People walk past the outer side of a tall conveyor, where the empty belt comes down at 0.52 m/s, and a guard must close that side and come off for work on the chain. It lies on the lips of two upright channels, 431 mm apart between the lips and 485 mm over all, with the slats 50 mm behind the lips' face. Measured up from the underside of the machine's base, the guard below ends at 478 mm and the one above begins at 3243 mm; M6 threads lie 226 mm either side of the middle at 525, 1415, 2305 and 3195 mm, and each channel is jointed at 2466 mm. It should stand a 100 N push by hand; 400 a year.

A flat sheet is enough here, because the channels' lips back both its long edges. It is laser-cut from 1.52 mm S235 and powder-coated, with no bends.

It measures 480 x 2759 mm, from 2 mm above the lower guard to 4 mm below the upper one. One piece over the full height leaves no cross joint beside the moving belt. It weighs 480 x 2759 x 1.52 mm³ x 7.85 g/cm³ = 15.8 kg.

A push of 100 N in the middle bends it between the lips by about 0.017 x 100 N x (431 mm)² / 67,500 N mm = 5 mm, a tenth of the way to the slats.

Eight M6 screws hold it. Their holes are upright slots, 6.6 x 11 mm, which allow an M6 screw (11 - 6) / 2 = 2.5 mm up or down. The rows are spread over 2670 mm and across the channels' joint, where small errors in length add up.

CAD program (OpenSCAD, mm):

```openscad
// Return cover. It lies on the channels' lips between the lower and the upper guard, 50 clear of the slats, in one piece without a cross joint.

$fn = 96;

GA16 = 1.52;
CLEAR_6 = 6.6;
FRAME_X = 240;
CHANNEL_BACK_Y = 962;
CHANNEL_Z = [480, 3239];
CORNER_R = 3;
RETURN_SCREW_X = 226;
RETURN_SCREW_Z = [525 : 890 : 3199];
RETURN_SLOT_L = 11;

module rect(u0, u1, v0, v1, radius) {
    translate([u0 + radius, v0 + radius])
        offset(r = radius)
            square([u1 - u0 - 2 * radius, v1 - v0 - 2 * radius]);
}

// Slot of width d and overall length, upright
module slot(d, length) {
    hull()
        for (side = [-1, 1])
            translate([0, side * (length - d) / 2])
                circle(d = d);
}

translate([0, CHANNEL_BACK_Y + GA16, 0])
    rotate([90, 0, 0])
        linear_extrude(GA16)
            difference() {
                rect(-FRAME_X, FRAME_X, CHANNEL_Z[0], CHANNEL_Z[1], CORNER_R);
                for (side = [-1, 1], z = RETURN_SCREW_Z)
                    translate([side * RETURN_SCREW_X, z])
                        slot(CLEAR_6, RETURN_SLOT_L);
            }
```
